Sauce from a hand pump must land on food held in front of the dispenser. This part carries it there from the lid.

- Starts upright in a socket 12.1 mm across and 0.5 mm deep, 13 mm above the lid's top, with a 10.4 mm passage below. The joint is permanent and leak-tight.
- The lid's front edge is 38 mm in front of the socket's axis. The outlet must be at least 100 mm clear of that edge and pour straight down.
- Nothing higher than 225 mm above the lid, because of a shelf.
- The lid and a nut are threaded on over the outlet end afterwards. The nut is 10 mm long with 14.9 mm free inside.
- Up to 2 bar if blocked; thick, acidic sauce; brushed out daily and always in view.
- 3,000 a year.

A single bent tube gives a smooth path with no joint to clean. It is 304, 12 mm outside with a 0.8 mm wall, so the bore matches the 10.4 mm passage.

It rises, leans forward at 60° from upright, then hooks over to point straight down. The reach is 157 mm from the socket's axis, which leaves 113 mm between the lid's edge and the near side of the tube. The top is 167 mm above the lid, well below the shelf.

Both bends have a 35 mm radius and lie in one plane, so one mandrel tool makes both without turning the tube. The radius also lets the nut pass: over its 10 mm length the tube curves by only 0.4 mm, against 2.9 mm of play. The outlet end stays plain for the same reason, with 12 mm straight after the hook to aim the flow. The tube is polished after bending.

CAD program (OpenSCAD, mm):

```openscad
// Spout. The origin is the middle of its foot, on the socket's floor 13 mm above the lid's top; forward is -Y.

$fn = 96;

HEIGHT = 255;
LID_T = 1.5;
TUBE_D = 12;
TUBE_WALL = 0.8;
SOCKET_H = 0.5;
SPOUT_R = 35;
SPOUT_LEAN = 60;
SPOUT_REACH = 157;
SPOUT_CREST = 161;
SPOUT_TIP = 12;
COLLAR_H = 10;
BEAD_H = 3.5;
Z_UNDER = HEIGHT - LID_T;
ADAPTOR_H = LID_T + COLLAR_H + BEAD_H;
Z_SPOUT = Z_UNDER + ADAPTOR_H - SOCKET_H;
SPOUT_SLANT = (SPOUT_REACH - 2 * SPOUT_R) / sin(SPOUT_LEAN);
SPOUT_RISE = HEIGHT + SPOUT_CREST - SPOUT_R - SPOUT_SLANT * cos(SPOUT_LEAN) - Z_SPOUT;
BEND_STEP = 2;  // degrees per segment of a bend

// A circle of radius r square to the centre line at station p = [y, z, lean].
function ring(p, r) = [
    for (j = [0 : $fn - 1])
        let (a = 360 * j / $fn)
        [r * cos(a), p[0] + r * sin(a) * cos(p[2]), p[1] + r * sin(a) * sin(p[2])]
];

// Stations of a bend about the centre [y, z], from one lean to another.
function bend(centre, from, to) = [
    for (a = [from : BEND_STEP : to])
        [centre[0] + SPOUT_R * cos(a), centre[1] + SPOUT_R * sin(a), a]
];

// The spout's tube, swept along a centre line.
module tube_along(path) {
    n = len(path);
    // up the outside, then back down the bore
    rings = concat(
        [for (i = [0 : n - 1]) ring(path[i], TUBE_D / 2)],
        [for (i = [n - 1 : -1 : 0]) ring(path[i], TUBE_D / 2 - TUBE_WALL)]
    );
    m = len(rings);
    polyhedron(
        points = [for (circle_points = rings) for (p = circle_points) p],
        faces = [
            for (i = [0 : m - 1], j = [0 : $fn - 1])
                let (i2 = (i + 1) % m, j2 = (j + 1) % $fn)
                [i * $fn + j, i2 * $fn + j, i2 * $fn + j2, i * $fn + j2]
        ],
        convexity = 6
    );
}

c = cos(SPOUT_LEAN);
s = sin(SPOUT_LEAN);

lean_centre = [-SPOUT_R, SPOUT_RISE];
hook_centre = lean_centre + SPOUT_SLANT * [-s, c];

line = concat(
    [[0, 0, 0]],                          // rise
    bend(lean_centre, 0, SPOUT_LEAN),     // lean, then slant
    bend(hook_centre, SPOUT_LEAN, 180),   // hook
    [[hook_centre[0] - SPOUT_R, hook_centre[1] - SPOUT_TIP, 180]]
);

tube_along(line);
```
